Job: hold a small angle sensor over a turning pulley in an exoskeleton's joint drive, facing a magnet on the joint's axis. Heights start at the reducer cap's outer face.

- The cap has two M3 threads, 40 mm either side of the axis along Y.
- Pulley: up to 44.3 mm across, its top at 16.3. The belt leaves it along X.
- Magnet's face: 16.2, on the axis.
- Sensor: a board 16 × 26 × 2.6 mm with M2 threads 10 mm either side of its centre, along Y. Its face must be at 16.8.
- The cover's inside is at 21.7. Over the middle 50 mm it opens to 23.2.
- The sensor weighs 2 g; walking shakes it, but nothing else loads it.
- It must come off without disturbing the belt.
- Needed: 240 a year.

With 2 g to hold and a pulley to step over, a hat section in thin sheet is enough. At 240 a year, laser cutting and four bends need no special tool. 5052-H32 takes a bend radius equal to its 1.5 mm thickness; a milled bridge would waste most of its block.

The strip is 16 mm wide, as wide as the sensor. It crosses along Y, so the belt leaves freely between its legs. They stand 54 mm apart inside, which leaves 4.9 mm to the pulley on each side.

The crown's underside is 19.4 mm above the cap. With the 2.6 mm sensor hung beneath, that puts its face at 16.8. The crown's top is at 20.9, and the M2 heads stand in the cover's opening. The feet reach out to 45 mm and hold by the two M3 threads. Clearance holes of 3.4 and 2.4 mm let the sensor be centred on the magnet before the screws are tightened.

The model, in build123d:

```python
"""Sensor bridge, drawn upside down: X is the brief's Y, and Z runs from the crown's top toward the cap.

INPUT_CAP_FACE and BRIDGE_UNDER are heights from the drive's own zero, 46.8 below the cap's outer face."""

import math
from build123d import *

INPUT_CAP_FACE = 46.8
BRIDGE_T, BRIDGE_W, BRIDGE_SPAN, BRIDGE_UNDER, BRIDGE_SCREW_Y, SENSOR_SCREW_Y = 1.5, 16, 54, 66.2, 40, 10
CLEARANCE = {2: 2.4, 2.5: 2.9, 3: 3.4, 4: 4.5, 5: 5.5, 6: 6.6, 8: 9}
CUT = Mode.SUBTRACT


def rectangle(x0, x1, y0, y1, radius=0):
    with BuildSketch() as sketch:
        with Locations(((x0 + x1) / 2, (y0 + y1) / 2)):
            RectangleRounded(abs(x1 - x0), abs(y1 - y0), radius) if radius else Rectangle(abs(x1 - x0), abs(y1 - y0))
    return sketch.sketch


def pierce(d, at):
    with Locations(*at):
        Circle(d / 2, mode=CUT)


def allowance(t, angle, radius):
    """A bend's length in the flat, and its k."""
    k = 0.38 if radius <= t else 0.43 if radius <= 3 * t else 0.5
    return math.radians(abs(angle)) * (radius + k * t), k


def developed(t, path):
    """The flat length of a path: straights, and bends as (angle, inner radius)."""
    return sum(allowance(t, *step)[0] if isinstance(step, tuple) else step for step in path)


def folded(blank, t, ahead, behind=()):
    """A blank bent across X. Both paths start at x = 0 and end in a straight; the first straights stay flat."""
    parts = []
    for way, path in ((1, ahead), (-1, behind)):
        x, place = 0, Location()
        for step in path:
            length = developed(t, [step])
            zone = blank & rectangle(way * x, way * (x + length), -1000, 1000)
            if isinstance(step, tuple):
                (angle, radius), box = step, zone.bounding_box()
                height = t + radius if angle > 0 else -radius
                section = Face(Wire.make_polygon([(0, box.min.Y, 0), (0, box.max.Y, 0), (0, box.max.Y, t), (0, box.min.Y, t)]))
                parts.append(place * Solid.revolve(section, abs(angle), Axis((0, 0, height), (0, -way * angle, 0))))
                place = place * Pos(0, 0, height) * Rot(0, -way * angle, 0) * Pos(0, 0, -height)
            else:
                parts += [place * Pos(-way * x, 0, 0) * Solid.extrude(face, (0, 0, t)) for face in zone.faces()]
                place = place * Pos(way * length, 0, 0)
            x += length
    with BuildPart() as sheet:
        add(parts[0].fuse(*parts[1:], tol=1e-4).clean())
    return sheet.part


def band(t, width, ahead, behind=(), corner=4):
    """A plain strip for folded()."""
    return rectangle(-developed(t, behind), developed(t, ahead), -width / 2, width / 2, corner), t, ahead, behind


def hat(t, width, span, height, reach):
    """A hat section, its crown flat on z = 0 and its feet upward."""
    path = [span / 2 - t, (90, t), height - 3 * t, (-90, t), reach - span / 2 - 2 * t]
    return band(t, width, path, path, 2)


def sensor_bridge_sheet():
    blank, t, path, _ = hat(BRIDGE_T, BRIDGE_W, BRIDGE_SPAN, BRIDGE_UNDER - INPUT_CAP_FACE, BRIDGE_SCREW_Y + 5)
    with BuildSketch() as sketch:
        add(blank)
        pierce(CLEARANCE[3], [(s * (developed(t, path) - 5), 0) for s in (-1, 1)])
        pierce(CLEARANCE[2], [(s * SENSOR_SCREW_Y, 0) for s in (-1, 1)])
    return sketch.sketch, t, path, path


result = folded(*sensor_bridge_sheet())
```
